The rear half of a toy robot's body closes on a flat upright seam against a front half and traps neck, arms and legs; the datum is the hip axis at mid-width on that seam. Each arm's shaft, 22.1 mm up, has a 5.5 mm journal between flanges 16.1 and 17.9 mm out, a 7 x 2 mm rubber ring at 13.2 mm and, from 18.35 mm outward, a 10.4 mm drum that passes out through the wall; each 7 mm hip shaft sits between shoulders 9.75 and 17.15 mm out, with such a ring at 6 mm and, 8.05 to 9.65 mm out, two lugs 3.4 mm wide that reach 6.4 mm up and down from the axis when the leg is straight; the neck ends in a 7 mm square foot, 1.6 mm thick, under a 5 mm stem, its top 32.7 mm up. This half must squeeze the rings to 1.55 mm, stop the legs at 30° back and 90° forward against 0.45 N m, and survive 90 N on head or limb for ten seconds; 100,000 are needed a year.

Everything that this shell holds lies on the seam, so it can be moulded in ABS straight off a core, with half bores and no slides. The wall is 1.6 mm. A rib fills each arm's journal gap, and a rib and the outer wall carry each hip shaft, with 0.1 mm of play a side. Webs tie these ribs to the wall.

The ring seats flare by 0.6 mm at the seam; a plain half bore would nip the rubber as the shells close.

A wedge behind each hip gives the lugs a flat face at either end of the swing. One lug takes 450 / 5.3 = 85 N on about 3.3 mm², or 26 MPa, which ABS bears.

Four deep wells take 2 x 6 mm tapping screws, two between the shoulders and two on the centre line, clear of the ring seats. Each well also receives the end of the front half's boss, which lines up the shells. A lip 0.9 mm high does the same under the belly.

The model, in FreeCAD:

```python
"""Torso rear, drawn toward -Y of the seam, from which depth is counted; it is turned half round about Z when fitted."""

import math
import FreeCAD as App
import Part
from FreeCAD import Vector

WALL = 1.6
RIB = 1.2
PIN_DRAFT = 0.6
PLAY, BOND = 0.1, 0.05  # a side, between loose and between bonded pieces
SNUG = 0.02  # play in the seats of the neck
SEAT_GAP = 1.55
SEAT_W = 1.5
SEAT_FLARE = 0.6
STUB_D = 7
GROOVE_W, GROOVE_DEPTH = 0.55, 0.55  # panel lines
LIP_H, LIP_OUT, LIP_IN = 0.9, 0.95, 1.85  # height, and how far its two faces lie under the skin
FAR = 32  # reaches through any shell
SCREW_D = 2
BOSS = 4.0
WELL = 4.2
SPIGOT, WELL_FLOOR = 0.8, 1.3  # a boss enters its well's end by SPIGOT
SCREW_SEAT = SPIGOT + PLAY + WELL_FLOOR
HIP_RANGE = (-30, 90)
BELLY, BELLY_Z = (21.2, 18.9), 12.6  # half width and half depth, and their height
CHEST_H, CHEST_FULL, SEAT_H, SEAT_FULL = 27.3, 2.5, 23.2, 2.25  # heights of the egg's two halves, and their exponents
GUARD, GUARD_AT, GUARD_RISE, GUARD_BLEND = (18.4, 10.5, 11.3), (15.6, 0, 24), 22, 2.5
GUARD_FACE = [(21.7, 8), (21.8, 23.5), (25.5, 29.5), (28.6, 31.6), (29, 42)]
SCOOP = [(27, 11.6), (12.3, 1), (11.4, -14)]
HIP_BOSS = [(7, 7.8), (15.3, 6.3), (17.2, 6.2)]  # x, radius
HIP_RIM = [(14.6, 6.2), (15.8, 7), (16.8, 7)]
NECK_TROUGH, TROUGH_FLOOR, TROUGH_TOP = [(-2, 34.5), (12.5, 33.8), (18, 29.6)], 4.3, (10.5, 42)  # depth and height of its floor; half widths
WAIST_LINE = [(3.6, 8.6), (6.6, 13.5), (16.2, 9.7), (23, 9.5)]
TORSO_SCREWS = [(7, 22), (-7, 22), (0, 4.8), (0, -3.6)]
SHOULDER_RIB_H, HIP_RIB_H = 19, 15
WEB, SHOULDER_WEB_AT, HIP_WEB_AT = 1, 6.2, 5.5  # thickness, and distances from the axes
STEM_D = 5
NECK_FOOT, NECK_FOOT_T = 7, 1.6  # square
NECK_FOOT_TOP = NECK_TROUGH[0][1] - WALL - 0.2
SHOULDER_Z = 22.1
COLLAR = [(23.4, 5.2), (23.9, 4.6), (24, 3.5), (24.9, 3.4), (25, 3), (25.4, 2.9)]  # x, radius
COLLAR_JOURNAL = 5.5
SHOULDER_RING_X = 13.2
SHOULDER_RIB = (16.25, 17.85)
HUB = [(17.2, 4.3), (22.3, 4.3), (22.5, 3.7), (23, 3.7), (23.3, 4.1), (24.7, 4.1), (25.6, 3.1)]  # x, radius
AXLE_D = 7
AXLE_FILLET = 0.6
AXLE_FLANGE = 8.6
HIP_RING_X, HIP_RIB = 6, (9.9, 11.2)
HIP_LUG = (3.4, 6.4, 1.7)  # width, reach and thickness


def slope(degrees):
    return math.tan(math.radians(degrees))


def mirrored(half):
    """An outline or line that is symmetric about x = 0, from its right half."""
    return [(-x, y) for x, y in reversed(half) if x] + list(half)


def outline(points):
    """A flat polygon."""
    return Part.Face(Part.makePolygon(points + [points[0]]))


def post(depth, at, d, length):
    """A boss that starts d across at a depth, and widens toward -Y."""
    return Part.makeCone(d / 2, d / 2 + length * slope(PIN_DRAFT), length, Vector(at[0], -depth, at[1]), Vector(0, -1, 0))


def block(depth, at, w, h, length):
    """A rib or pocket that starts w x h at a depth, and widens like a post."""
    x, z = at
    more = length * slope(PIN_DRAFT)
    return Part.makeWedge(x - w / 2 - more, -depth - length, z - h / 2 - more, z - h / 2, x - w / 2,
                          x + w / 2 + more, -depth, z + h / 2 + more, z + h / 2, x + w / 2)


def turned(rows):
    """A solid of revolution about the X axis, from rows of (length, radius)."""
    rows = [(rows[0][0], 0)] * bool(rows[0][1]) + list(rows) + [(rows[-1][0], 0)] * bool(rows[-1][1])
    return outline([Vector(h, r, 0) for h, r in rows]).revolve(Vector(0, 0, 0), Vector(1, 0, 0), 360)


def oval(radii, inset=0.0):
    """An ellipsoid, or the one that lies inset under it, with a small flat at each end of the X axis."""
    long, first, second = (r - inset for r in radii)
    angles = [math.radians(a) for a in range(-80, 81, 10)]
    return spindle([(long * math.sin(a), first * math.cos(a), second * math.cos(a)) for a in angles], Vector(0, 1, 0), Vector(1, 0, 0))


def spindle(rows, start, axis):
    """A smooth solid through elliptic sections, from rows of (length, half axis toward start, half axis across)."""
    across = axis.cross(start)
    turns = [k * math.pi / 8 for k in range(16)]
    rings = [[axis * h + start * (a * math.cos(t)) + across * (b * math.sin(t)) for t in turns] for h, a, b in rows]
    return Part.makeLoft([ring(points) for points in rings], True, False, False, 8)


def ring(points):
    curve = Part.BSplineCurve()
    curve.interpolate(Points=points, PeriodicFlag=True, Parameters=[float(k) for k in range(len(points) + 1)])
    return Part.Wire([curve.toShape()])


def faceted(*sections):
    """A solid through polygons, with a facet between each two edges."""
    sections = [[Vector(*p) for p in s] for s in sections]
    faces = [outline(s) for s in (sections[0], sections[-1])]
    for near, far in zip(sections, sections[1:]):
        for k in range(len(near)):
            a, b, c, d = near[k - 1], near[k], far[k], far[k - 1]
            flat = abs((b - a).cross(d - a).normalize().dot(c - a)) < 1e-7
            faces.append(outline([a, b, c, d]) if flat else Part.makeRuledSurface(Part.makeLine(a, b), Part.makeLine(d, c)))
    return Part.makeSolid(Part.makeShell(faces))


def pair(solid):
    return [solid, Part.makeCompound([solid]).mirror(Vector(0, 0, 0), Vector(1, 0, 0)).Solids[0]]


def front_half():
    return Part.makeBox(120, 40, 120, Vector(-60, -40, -60))


def screw_tubes(places):
    return [post(PLAY, at, WELL + 2 * RIB, FAR) for at in places]


def screw_wells(places):
    """Wells for the screws' heads, with the through hole and the socket for the other shell's boss."""
    rows = [(-1, BOSS / 2 + PLAY), (SPIGOT + PLAY, BOSS / 2 + PLAY), (SPIGOT + PLAY, SCREW_D / 2 + PLAY),
            (SCREW_SEAT, SCREW_D / 2 + PLAY), (SCREW_SEAT, WELL / 2), (FAR, WELL / 2 + FAR * slope(PIN_DRAFT))]
    well = turned(rows).rotated(Vector(0, 0, 0), Vector(0, 0, 1), -90)
    return [well.translated(Vector(x, 0, z)) for x, z in places]


def flared_bore(x, z, r):
    """The outline of a ring's seat, with a ramp on each side of the seam so that the shells close over the ring without nipping it."""
    reach = r + SEAT_FLARE
    along, across = r * r / reach, r * math.sqrt(1 - (r / reach) ** 2)
    edges = []
    for side in (1, -1):
        first, last = Vector(x, side * across, z + side * along), Vector(x, -side * across, z + side * along)
        tip = Vector(x, 0, z + side * reach)
        edges += [Part.makeLine(first, tip), Part.makeLine(tip, last)]
        edges.append(Part.Arc(last, Vector(x, -side * r, z), Vector(x, -side * across, z - side * along)).toShape())
    return Part.Wire(edges)


RING_SEATS = [(SHOULDER_RING_X, SHOULDER_Z), (HIP_RING_X, 0)]
HIP_FLANGE_FACE = HIP_RIB[0] - 1.5 * PLAY


def egg_rows(inset):
    rows = []
    for angle in range(-84, 85, 12):
        high, full = (CHEST_H, CHEST_FULL) if angle > 0 else (SEAT_H, SEAT_FULL)
        c, s = math.cos(math.radians(angle)), math.sin(math.radians(angle))
        reach = (c ** full + abs(s) ** full) ** (-1 / full)
        rows.append((BELLY_Z + (high - inset) * reach * s, (BELLY[0] - inset) * reach * c))
    return rows


def egg(inset=0.0):
    return spindle([(z, r * (BELLY[1] - inset) / (BELLY[0] - inset), r) for z, r in egg_rows(inset)], Vector(0, 1, 0), Vector(0, 0, 1))


def guard(inset):
    return oval(GUARD, inset).rotated(Vector(0, 0, 0), Vector(0, 1, 0), -GUARD_RISE).translated(Vector(*GUARD_AT))


def side_cut(line, radius, inset, way):
    """All that lies outboard of a line of the front view, drafted from the seam."""
    points = [Vector(x, 0, z) for x, z in [*line, (50, line[-1][1]), (50, line[0][1])]]
    side = math.copysign(1, line[0][1] - line[-1][1])
    normals = [Vector(b.z - a.z, 0, a.x - b.x).normalize() * side for a, b in zip(points, points[1:] + points[:1])]
    corners = [p + (normals[k - 1] + normals[k]) * (inset / (1 + normals[k - 1].dot(normals[k]))) for k, p in enumerate(points)]

    # the line's second corner is round
    corner, r = corners[1], radius + inset
    back, ahead = (corners[0] - corner).normalize(), (corners[2] - corner).normalize()
    half = back.getAngle(ahead) / 2
    start, end = corner + back * (r / math.tan(half)), corner + ahead * (r / math.tan(half))
    middle = corner + (back + ahead).normalize() * (r / math.sin(half) - r)
    arc = Part.Arc(start, middle, end).toShape()
    face = Part.Face(Part.Wire([arc] + Part.makePolygon([end, *corners[2:], corners[0], start]).Edges))
    way = Vector(*way)
    return face.translated(way * -0.1).extrude(way)


def torso_form(inset=0.0):
    """The egg with its shoulder guards, hip scoops and bosses, and the trough for the neck."""
    (inner, base), waist, (end, rim) = HIP_BOSS
    flare = [(waist[0] - inset / 4, waist[1] - inset)] if inset else HIP_RIM
    boss = turned([(inner, base - inset), *flare, (end - inset - PLAY, rim - inset), (end - inset, 0)])
    wide, top = TROUGH_TOP
    trough = faceted(*[[(-TROUGH_FLOOR - inset / 2 - depth / 80, -depth, z - inset), (TROUGH_FLOOR + inset / 2 + depth / 80, -depth, z - inset),
                        (wide + inset * 1.2 + depth / 80, -depth, top), (-wide - inset * 1.2 - depth / 80, -depth, top)]
                       for depth, z in [(d - inset / 3 * (d > 0), z) for d, z in NECK_TROUGH]])
    form = egg(inset).fuse(pair(guard(inset)))
    # the edges between two curved faces are those where the guards leave the egg
    curved = [f.Edges for f in form.Faces if not isinstance(f.Surface, Part.Plane)]
    joints = [e for e in form.Edges if sum(any(e.isSame(other) for other in edges) for edges in curved) == 2]
    form = form.makeFillet(GUARD_BLEND + inset, joints)
    form = form.cut(pair(side_cut(GUARD_FACE, 8, inset, (-1.6, -FAR, 0))))
    form = form.cut(pair(side_cut(SCOOP, 4, inset, (-1.4, -FAR, 1.4))))
    return form.fuse(pair(boss)).cut(trough)


def torso_seats():
    """Half seats along the seam for the shoulder collars, the hip axles, their rings and the neck's stem."""
    journal, drum, bore, mouth = COLLAR_JOURNAL / 2 + PLAY, COLLAR[0][1] + 0.25, AXLE_D / 2 + PLAY, HUB[0][0] - AXLE_FILLET
    collar = turned([(SHOULDER_RIB[0] - 0.3, journal), (SHOULDER_RIB[1] + 0.3, journal), (SHOULDER_RIB[1] + 0.3, drum), (40, drum)])
    collar = collar.translated(Vector(0, 0, SHOULDER_Z))
    axle = turned([(HIP_RIB[0] - 0.3, bore), (mouth + PLAY, bore), (mouth + 2 * AXLE_FILLET, bore + 2 * AXLE_FILLET - PLAY)])
    rings = [Part.Face(flared_bore(x - SEAT_W, z, STUB_D / 2 + SEAT_GAP)).extrude(Vector(2 * SEAT_W - 0.3, 0, 0)) for x, z in RING_SEATS]
    stem = Part.makeCylinder((STEM_D + SNUG) / 2, 20, Vector(0, 0, NECK_FOOT_TOP - 0.5))
    return [*[copy for seat in (collar, axle, *rings) for copy in pair(seat)], stem]


def torso_ribs():
    """Bearing ribs and ring seats of shoulders and hips, the webs that tie them to the wall, and the box that keys the neck's foot."""
    shoulder = block(0, (sum(SHOULDER_RIB) / 2, SHOULDER_Z + 2), SHOULDER_RIB[1] - SHOULDER_RIB[0], SHOULDER_RIB_H, FAR)
    webs = [block(0, (SHOULDER_RIB[1] + 4, SHOULDER_Z + side * SHOULDER_WEB_AT), 9, WEB, FAR) for side in (1, -1)]
    webs.append(block(0, (HIP_RIB[1] + 2.4, HIP_WEB_AT), 5.8, RIB + PLAY, FAR))
    hip = block(0, (sum(HIP_RIB) / 2, -1), HIP_RIB[1] - HIP_RIB[0], HIP_RIB_H, FAR)
    seats = [block(0, (x, z - down / 2), SEAT_W, STUB_D + 2 * (SEAT_GAP + SEAT_FLARE + RIB) + down, FAR) for (x, z), down in zip(RING_SEATS, (0, 4))]
    key = block(0, (NECK_FOOT / 2 + RIB / 2 + BOND, NECK_FOOT_TOP), RIB, 2 * NECK_FOOT_T, FAR)
    shelf = block(0, (0, NECK_FOOT_TOP - NECK_FOOT_T - RIB / 2 - BOND), NECK_FOOT + 2 * RIB, RIB, FAR)
    return [shelf, *[copy for rib in (shoulder, hip, key, *webs, *seats) for copy in pair(rib)]]


def torso_lip(outer, inner, depth, length):
    """The stretch of the seam under the belly where one shell's lip enters the other."""
    def seat(inset):
        points = [Vector(x, -depth, z) for x, z in mirrored([(r, z) for z, r in egg_rows(inset)[:5]])]
        curve = Part.BSplineCurve()
        curve.interpolate(points)
        return Part.Face(Part.Wire([curve.toShape(), Part.makeLine(points[-1], points[0])]))
    stretch = outline([Vector(x, -depth, z) for x, z in mirrored([(8, -20), (8, -5)])])
    strip = seat(outer).cut(seat(inner)).common(stretch)
    return strip.Faces[0].extrude(Vector(0, -length, length * slope(1.5)))


def torso_shell(features):
    shell = front_half().cut(torso_form(WALL))
    shell = shell.fuse(torso_ribs() + features).removeSplitter()
    return shell.common(torso_form()).cut(torso_seats())


def hip_stop():
    """The wedge on whose two faces the hip's lugs lie flat, one at each end of the range."""
    wide, reach, thick = HIP_LUG
    start = math.sqrt((AXLE_FLANGE / 2 + 2 * PLAY) ** 2 - (wide / 2) ** 2)
    back, forward = -HIP_RANGE[0], 180 - HIP_RANGE[1]
    corners = [(-wide / 2, -start, back), (-wide / 2, -2 * reach, back), (wide / 2 - 3 * reach * slope(PIN_DRAFT), -4 * reach, forward), (wide / 2 + SNUG, -start, forward)]
    wedge = outline([App.Rotation(Vector(1, 0, 0), -angle).multVec(Vector(0, y, z)) for y, z, angle in corners])
    return wedge.extrude(Vector(FAR, 0, 0)).common(block(0, (HIP_FLANGE_FACE - thick / 2 + 0.3, 0), thick + 0.4, 2 * FAR, FAR))


waist = WAIST_LINE[-1]
shell = torso_shell(screw_tubes(TORSO_SCREWS) + pair(hip_stop()) + [torso_lip(LIP_OUT, LIP_IN, -LIP_H, 5)])
shell = shell.cut(screw_wells(TORSO_SCREWS))
shell = shell.cut(block(-1, (0, waist[1]), 2 * waist[0], GROOVE_W, FAR).cut(egg(GROOVE_DEPTH)))  # the waist line runs on

result = shell.removeSplitter()
Part.show(result)
```
